A depth camera looks out through a close-fitting window in a robot's front wall. It needs a mount behind it. Two are needed a year.

Datum: the camera's back at its middle, level with the tops of two bosses on the floor; x sideways, y to the rear, z up, in mm.

- Camera: 90 x 25 x 25, 72 g, centred at z 8.5, with M3 threads 3.6 deep at x = ±22.5.
- Bosses: 9 across, with M3 threads, at x = ±63.5, y 10.5. Their tops are at z 0.
- A battery holder stands behind, from y 7.5, between x = ±55.5. A tray at z 0 to 2 fills x = ±56 from y 7.
- The camera must be joined to the mount outside the robot, then lowered in and screwed down from above.
- Knocks of three times gravity.

The mount joins a vertical face to two horizontal bosses. That is one bent sheet: 5052-H32 aluminium, 2 mm thick, laser-cut. This alloy takes an inside bend of 2 mm radius without trouble.

The upright is 138 mm wide and reaches 19 mm high. Under a knock of 72 g x 3 x 9.81 = 2.1 N, it spans 127 mm between the foot screws. The bending stress, 2.1 x 127 / 4 / 9.7, is 7 MPa.

Only the ends are bent into feet, 11 mm wide and 16 mm deep. Between them the sheet is cut away up to 4.5 mm, so nothing reaches back into the tray or battery holder. Each foot starts at x = 58, 2 mm outside the tray.

All holes are 3.4 mm for M3. That play lets the camera be centred in its window before the screws are tightened. M3 x 5 screws enter the camera by 3 mm, short of the thread's end.

The model, in build123d:

```python
"""Camera bracket. y = 0 is the camera's back, z = 0 the feet's underside."""

from build123d import *

M3_CLEAR = 3.4
CAMERA_Z = 93.5
CAMERA_HOLES = 45
TRAY_Z, SHEET_T, BEND_R = 85, 2, 2
BRACKET_X, BRACKET_FOOT_W, BRACKET_FOOT_Y, BRACKET_TOP, BRACKET_RELIEF, BRACKET_SCREW = 69, 11, 16, 104, 0.5, (63.5, 10.5)
UP = (Align.CENTER, Align.CENTER, Align.MIN)


def across(x):
    """The side view's plane at x."""
    return Plane.YZ.offset(x)


def both_sides(points):
    return [(s * x, y) for s in (1, -1) for x, y in points]


bend, high = BEND_R + SHEET_T, BRACKET_TOP - TRAY_Z
with BuildPart() as bracket:
    with BuildSketch(across(0)) as section:
        with BuildLine():
            Polyline((0, 0), (BRACKET_FOOT_Y, 0), (BRACKET_FOOT_Y, SHEET_T), (SHEET_T, SHEET_T), (SHEET_T, high), (0, high), close=True)
        make_face()
        fillet(section.vertices().sort_by_distance((0, 0, 0))[0], bend)
        fillet(section.vertices().sort_by_distance((SHEET_T, SHEET_T, 0))[0], BEND_R)
    extrude(amount=BRACKET_X, both=True)
    Box(2 * (BRACKET_X - BRACKET_FOOT_W), 2 * BRACKET_FOOT_Y, bend + BRACKET_RELIEF, align=UP, mode=Mode.SUBTRACT)
    with Locations(*both_sides([BRACKET_SCREW])):
        Hole(M3_CLEAR / 2, SHEET_T)
    with Locations(Plane.XZ), Locations(*both_sides([(CAMERA_HOLES / 2, CAMERA_Z - TRAY_Z)])):
        Hole(M3_CLEAR / 2, SHEET_T)  # D435 camera: two M3 at 45

result = bracket.part
```
